Dusty air must pass from a floating brush head, through a fixed wall, to a removable bin. Distances run rearward from the end of the head's spout.

- Spout: opening 68 × 12.5 mm with 3 mm corners, about 71.2 × 15.7 mm outside. A barb, 62 mm long and 1.2 mm deep, runs along the end of each long side; over the barbs it is 17.7 mm high.
- Wall: from 15.2 to 17.2 mm, with a notch 70.4 mm wide. A bar closes the notch from above to 15.2 mm high.
- Bin: its flat face arrives at 19.1 mm, pushed on from behind, and must seal without a fastener. Its inlet, 68 × 12.5 mm, lies in line with the spout's opening.
- The spout's end moves 7.1 mm up and 3.6 mm down.
- Suction is up to 3,000 Pa; grit and hair pass through.
- The yearly quantity is 60,000.

Silicone stays soft and stands endless flexing, so one moulding can be clip, bellows, wall seal and bin seal. It is pressed round a core and stripped off.

The bellows has two folds, 3.5 mm deep, in a 12.3 mm length. Their developed length is about 18.6 mm. The worst offset needs √(12.3² + 7.1²) = 14.2 mm, so the folds open without stretching. Their wall is about 0.7 mm thick.

The cuff is 2.9 mm thick and slightly smaller than the spout, and it hooks 1.7 mm behind the barbs. Two flanges straddle the wall. The neck between them is 71 × 15.5 mm, so that the notch and its bar squeeze it tight. At the rear a lip about 0.5 mm thick flares outward and reaches 0.4 mm past the bin's face. The bin bends it back, and the higher pressure outside presses it against the bin.

The part in FreeCAD (millimetres):

```python
"""Throat. A soft bellows from the brush housing to the bin. Its cuff hooks behind the spout's barbs; its two flanges straddle the fixed wall, where the bar holds it down. y runs rearward and z up; the spout ends at y = 58, and its opening is centred on x = 4, z = 30.75."""

import math

import FreeCAD as App
import Part
from FreeCAD import Vector

MOUTH_X = 4
SPOUT_W, SPOUT_Z, SPOUT_END, FOLD = 68, (24.5, 37), 58, 3.5
BARB_W, BARB_Y, BARB_OUT = 62, 56.8, 2.6  # along the spout's two flat sides, for the throat's cuff
BAY_WALL = (73.2, 75.2)
BIN_FRONT = 77
THROAT_END = BAY_WALL[1] + 1


def rect(x0, x1, z0, z1, r=0):
    """A wire in the XZ plane, with its corners rounded by r."""
    if not r:
        return Part.makePolygon([Vector(x, 0, z) for x, z in ((x0, z0), (x1, z0), (x1, z1), (x0, z1), (x0, z0))])
    corners = []
    for x, z, start in ((x1 - r, z0 + r, -90), (x1 - r, z1 - r, 0), (x0 + r, z1 - r, 90), (x0 + r, z0 + r, 180)):
        angles = [math.radians(start + turn) for turn in (0, 45, 90)]
        corners.append([Vector(x + r * math.cos(a), 0, z + r * math.sin(a)) for a in angles])
    edges = []
    for k, corner in enumerate(corners):
        edges.append(Part.LineSegment(corners[k - 1][2], corner[0]).toShape())
        edges.append(Part.Arc(*corner).toShape())
    return Part.Wire(edges)


def prism(outline, start, end):
    """The outline extruded along y from start to end."""
    return Part.Face(outline).extrude(Vector(0, end - start, 0)).translated(Vector(0, start, 0))


def spout_outline(grow=0):
    return rect(MOUTH_X - SPOUT_W / 2 - grow, MOUTH_X + SPOUT_W / 2 + grow, SPOUT_Z[0] - grow, SPOUT_Z[1] + grow, 3 + grow)


def barb_outline(grow=0):
    return rect(MOUTH_X - BARB_W / 2 - grow, MOUTH_X + BARB_W / 2 + grow, SPOUT_Z[0] - BARB_OUT, SPOUT_Z[1] + BARB_OUT)


def bellows(grow):
    """Two folds between the throat's cuff and its first flange."""
    start, end = SPOUT_END + 1.4, BAY_WALL[0] - 1.5
    return Part.makeLoft([spout_outline(grow + FOLD * (k % 2)).translated(Vector(0, start + (end - start) * k / 4, 0)) for k in range(5)], True, True)


def throat_lip(grow):
    """It flares toward the bin's face, which bends it back by 0.4."""
    return Part.makeLoft([spout_outline(grow + flare).translated(Vector(0, y, 0)) for y, flare in ((THROAT_END, 0), (BIN_FRONT + 0.5, 1.5))], True, True)


def throat_room():
    cuff = prism(spout_outline(1.3), 0, SPOUT_END).fuse(prism(barb_outline(0.2), BARB_Y - 0.1, SPOUT_END))
    return cuff.multiFuse([
        prism(spout_outline(), SPOUT_END, SPOUT_END + 1.4),
        bellows(0),
        prism(spout_outline(), BAY_WALL[0] - 1.5, THROAT_END),
        throat_lip(0),
    ])


throat = prism(spout_outline(BARB_OUT + 1.6), SPOUT_END - 3, SPOUT_END + 1.4)
throat = throat.multiFuse([
    bellows(1),
    throat_lip(0.8),
    prism(spout_outline(1.5), *BAY_WALL),
    prism(spout_outline(3), BAY_WALL[0] - 1.5, BAY_WALL[0]),
    prism(spout_outline(3), BAY_WALL[1], THROAT_END),
])
throat = throat.cut(throat_room()).removeSplitter()

result = throat
Part.show(result)
```
